Noodles stick in the grooves of a cutting roller, and this comb has to lift them out from below. With the roller's axis and middle as datum, there are 11 grooves, 6.6 mm wide at 13 mm pitch, the first centred at -68.25 mm. Their floors are 10.5 mm in diameter and the lands between them 17.5 mm.

A flat steel rod, 4 mm wide and 3 mm high, runs parallel to the axis, centred 13 mm below it. It is pushed in endwise after the comb has been offered up from below, and must keep the comb from turning. Side plates stand 150.6 mm apart. Noodles fall between this comb and the mating roller's, 16.25 mm away, so the comb must stay within 6.3 mm of the upright plane through the axis. It touches food. The mating roller uses the same part turned round: 200,000 a year.

Acetal slides on chromed steel without marking it, and injection moulding forms all 11 fingers at once.

Each finger is 6.2 mm wide at its root, 0.2 mm clear on each side of its groove. Its top is hollowed to a 5.35 mm radius, so it lies 0.1 mm off the groove's floor. The flanks run out there in stripping edges of about 40°. The back's top is 9.9 mm below the axis, 1.15 mm under the lands.

Two skirts straddle the rod in a slot 4.2 mm wide, whose roof rests just over it. The flat rod keys the comb and carries it.

Thick fingers on a thin back would bow the part as they shrink. The skirts are therefore 10.5 mm deep and about 3 to 4 mm thick, and the fingers are cored from below. Some bow, estimated at under 0.5 mm, must be measured on first mouldings. The comb has only 0.15 mm to spare, 0.1 mm at the groove floors and 0.05 mm over the rod. With more bow than that, fingers can rub on the floors, and the mould must be recut with an opposite bow. The sides stay within 6 mm of the middle plane.

The part in FreeCAD (millimetres):

```python
"""Wide comb. Lies along X under a cutter, with the rod between its skirts. Each finger's flanks run out on the groove's floor as stripping edges of 40 degrees."""

from math import radians, tan
import FreeCAD as App
import Part
from FreeCAD import Vector

CORE_D = 10.5
PAIRS = {"wide": (-19.5, 6.4, 6.6, 11, 6.2), "narrow": (19.5, 1.8, 2, 38, 1.5)}  # nip's y, land, groove, count, comb finger
COMB_L, COMB_W, COMB_FLANK, COMB_DRAFT, COMB_ROOT_R, COMB_CORE = 147.6, 9.8, 5, 0.6, 0.8, (3, 4)  # flanks and walls lean in by so many degrees
COMB_BACKS = {"wide": (-9.9, -22, COMB_FLANK), "narrow": (-9.3, -23, COMB_DRAFT)}  # top, the skirts' lower edge, and their lean
COMB_ROD_Z = -13
COMB_ROD_W = 4
COMB_ROD_T = 3
COMB_SLOT, COMB_ROOF = COMB_ROD_W + 0.2, COMB_ROD_Z + COMB_ROD_T / 2 + 0.05


def grooves(pair, driver):
    """The middles of a cutter's grooves; those of its mate lie half a pitch along."""
    _, land, groove, count, _ = PAIRS[pair]
    return [(i - count / 2 + (0.25 if driver else 0.75)) * (land + groove) for i in range(count)]


pair = "wide"

(back, bottom, lean), finger, places = COMB_BACKS[pair], PAIRS[pair][4], grooves(pair, True)
skirt, slot = back - bottom, COMB_ROOF - bottom
draft = tan(radians(COMB_DRAFT))

# side view: the back with its row of fingers
end = COMB_L / 2 - skirt * draft
tip = finger / 2 + back * draft
outline = [(-COMB_L / 2, bottom), (COMB_L / 2, bottom), (end, back)]
for x in reversed(places):
    outline += [(x + finger / 2, back), (x + tip, 0), (x - tip, 0), (x - finger / 2, back)]
outline += [(-end, back), outline[0]]

wire = Part.makePolygon([Vector(x, -COMB_W, z) for x, z in outline])
comb = Part.Face(wire).extrude(Vector(0, 2 * COMB_W, 0))
corners = [
    e for e in comb.Edges
    if abs(e.CenterOfMass.y) < 1 and abs(e.CenterOfMass.z - back) < 0.1
]
comb = comb.makeFillet(COMB_ROOT_R, corners)

# end view: flanks, skirts and the rod's slot
top = COMB_W / 2 + back * tan(radians(COMB_FLANK))
foot = COMB_W / 2 + skirt * tan(radians(lean))
mouth = COMB_SLOT / 2 + slot * draft
profile = [
    (foot, bottom), (COMB_W / 2, back), (top, 0),
    (-top, 0), (-COMB_W / 2, back), (-foot, bottom),
    (-mouth, bottom), (-COMB_SLOT / 2, COMB_ROOF),
    (COMB_SLOT / 2, COMB_ROOF), (mouth, bottom),
    (foot, bottom),
]
wire = Part.makePolygon([Vector(-COMB_L, y, z) for y, z in profile])
section = Part.Face(wire).extrude(Vector(2 * COMB_L, 0, 0))
core = Part.makeCylinder(CORE_D / 2 + 0.1, 2 * COMB_L, Vector(-COMB_L, 0, 0), Vector(1, 0, 0))
comb = comb.common(section).cut(core)

if pair == "wide":  # its fingers are cored
    length, height = COMB_CORE
    dx, dy = length / 2, (COMB_ROD_W - 0.2) / 2
    inset = height * tan(radians(1))
    pocket = Part.makeWedge(
        -dx, 0, -dy, -dy + inset, -dx + inset,
        dx, height, dy, dy - inset, dx - inset,
    ).rotated(Vector(0, 0, 0), Vector(1, 0, 0), 90)
    comb = comb.cut([pocket.translated(Vector(x, 0, COMB_ROOF)) for x in places])

result = comb.removeSplitter()
Part.show(result)
```
